When the handle of a 12 kV switch reaches the end of its swing, a rubber buffer on its shaft should touch something fixed, and this piece is it. Measured from the shaft's axis and the buffer's middle, the buffer (22 in diameter, 36 long, between steel sleeves of 21) arrives with its rear 46.5 behind the axis and its centre 47 above. The only support is a steel beam's flat underside, 155 above the axis, reaching from 8 in front of it to 53 behind; on the left a plate stands 49 from the middle. A hard stop elsewhere takes the handle's torque, but the shaft's wind-up can push the buffer 0.9 mm further back. Indoor use, 1,200 a year.

The bar only has to follow 0.9 mm of movement, so I let it bend instead of making it stiff. It is a flat laser-cut strip of 5 mm S235, hung from the beam by a weld, with no folds.

The leg is 14 wide and the buffer pushes 108 below its root. Its stiffness there is 3 x 206,000 x 146 / 108³ = 72 N/mm, so 0.9 mm costs about 65 N and 120 MPa at the weld. That is half of yield. A much thicker leg would be stressed more by the same movement.

The foot is 26 wide and 24 high, centred on the buffer's height. It stands behind the left 5 mm of the rubber only. Once that has given 0.5 mm, the steel sleeve beside it touches too. This is enough for a light touch, but the bar must never serve as the handle's main stop.

The model, in OpenSCAD:

```openscad
// Stop bar. Its foot meets the rubber buffer on the shaft at the end of the handle's swing.
// x runs to the right, y to the rear and z up. The origin lies on the beam's underside,
// 25 left of the buffer's middle, 46.5 behind the shaft's axis and 155 above it.

$fn = 96;

STOP_BAR_T = 5;

bar_w = 14;
bar_h = 120;
foot_x = 12;    // tip of the foot
foot_z = -96;   // top of the foot
corner_r = 3;

// Points of a corner's arc about c, from angle a0 to a1.
function arc(c, a0, a1, n = $fn / 4) =
    [for (i = [0 : n])
        let (a = a0 + (a1 - a0) * i / n)
        c + corner_r * [cos(a), sin(a)]];

// The bar's front view, as (x, z).
module outline() {
    polygon(concat(
        [[0, 0], [-bar_w, 0]],
        arc([-bar_w + corner_r, -bar_h + corner_r], 180, 270),
        arc([foot_x - corner_r, -bar_h + corner_r], 270, 360),
        arc([foot_x - corner_r, foot_z - corner_r], 0, 90),
        arc([corner_r, foot_z + corner_r], 270, 180)   // inner corner
    ));
}

translate([0, STOP_BAR_T, 0])
    rotate([90, 0, 0])
        linear_extrude(STOP_BAR_T)
            outline();
```
